This part closes the rear of a sliding tailstock sleeve, clamps its bearings and guides its spring. All distances are from the sleeve's rear face. Ahead: an M50 x 1.5 thread 14 mm deep, then the outer ring of a bearing, 47 mm in diameter, at 28 mm; inside it a shaft nut of 32 mm, and the spindle's end at 19 mm. Behind: a fixed cover at 68 mm, 27 mm thick, with a 12.5 mm hole on the axis. The sleeve slides in a 56 mm bore, which this part enters too. A coil spring, 40 mm outside, 29 mm inside, 70 mm free and 45 N/mm, stands against the cover and must press with 500 to 600 N at rest. The sleeve may yield 10 mm, then must stop solidly under 3.4 kN. It works greased; 20 are made a year.

Everything here lies on one axis, so I turn it in one piece from C45 bar.

Forward, an M50 x 1.5 thread carries a nose of 46 mm that reaches 28 mm in and presses on the bearing's outer ring. A 40 mm bore in the nose clears the shaft nut, and its floor at 14 mm stays 5 mm off the spindle.

The flange is 55 mm across, to pass the 56 mm bore, with two flats 50 mm apart for the spanner that sets the bearings. Its rear face lies at 10 mm, so the spring is held at 58 mm: 12 x 45 = 540 N.

The flange's front face stands 0.5 mm off the sleeve, which leaves the flange 9.5 mm thick. Without this gap it would land on the sleeve's rear face just as the nose touches the ring at 28 mm, and bearings a tenth of a millimetre narrow would stay loose. With it the nose clamps them, and 0.4 mm of the gap is left.

Behind it a 24 mm shank runs inside the spring and ends 10 mm short of the cover. That is the stop: 3,400 N on its 257 mm² ring, inside the chamfer, is 13 N/mm².

A 12 mm stem goes on through the cover and stands out 34 mm. Its M12 nut holds the sleeve at rest, and the length lets the nut start while the spring is still free.

CAD program (FreeCAD, mm):

```python
"""Sleeve cap."""

import FreeCAD as App
import Part
from FreeCAD import Vector


def size(span):
    return span[1] - span[0]


TAIL_Y = (-1088, -945)
TAIL_CAP_L = 27
SLEEVE_D = 56
SLEEVE_Y = (-1020, -872)
SLEEVE_TRAVEL = 10
SLEEVE_CAP_T = 10  # from the sleeve's rear face to the spring's seat
SLEEVE_CAP_GAP = 0.5  # between flange and sleeve, so that the nose clamps the bearings
TAIL_BEARING_Y = (-992, -952)
SPRING_L = SLEEVE_Y[0] - SLEEVE_CAP_T - TAIL_Y[0]
SLEEVE_THREAD = (50, 1.5, 14)
STEM_END = TAIL_Y[0] - TAIL_CAP_L - 34 - SLEEVE_Y[0]


def revolved(*corners):
    """A round body about z from the corners of its half section: (diameter, z) or (diameter, z, chamfer)."""
    points, outline = [Vector(corner[0] / 2, 0, corner[1]) for corner in corners], []
    for k, (corner, at) in enumerate(zip(corners, points)):
        near = (points[k - 1], points[(k + 1) % len(points)])
        outline += [at + (p - at).normalize() * corner[2] for p in near] if len(corner) > 2 else [at]
    face = Part.Face(Part.makePolygon(outline + [outline[0]]))
    return face.revolve(Vector(0, 0, 0), Vector(0, 0, 1), 360)


def groove(d, root, zs):
    return [(d, zs[0]), (root, zs[0]), (root, zs[1]), (d, zs[1])]


def flats(body, across, zs, count):
    box = Part.makeBox(across, 2 * across, size(zs), Vector(across / 2, -across, zs[0]))
    return body.cut([box.rotated(Vector(0, 0, 0), Vector(0, 0, 1), k * 360 / count) for k in range(count)])


reach, stop, (d, _, length) = TAIL_BEARING_Y[0] - SLEEVE_Y[0], SLEEVE_TRAVEL - SLEEVE_CAP_T - SPRING_L, SLEEVE_THREAD
# its M12 stem passes the tail cap, and the nut on it limits the spring
end = revolved((0, STEM_END), (12, STEM_END, 1.2), (12, stop), (24, stop, 1), (24, -SLEEVE_CAP_T), (SLEEVE_D - 1, -SLEEVE_CAP_T, 1), (SLEEVE_D - 1, -SLEEVE_CAP_GAP),
               *groove(d, d - 2.4, (-SLEEVE_CAP_GAP, 3))[1:], (d, length - 2, 1), (46, length - 2), (46, reach, 0.5), (40, reach), (40, 14), (0, 14))
end = flats(end, 50, (-SLEEVE_CAP_T, 0), 2)

result = end
Part.show(result)
```
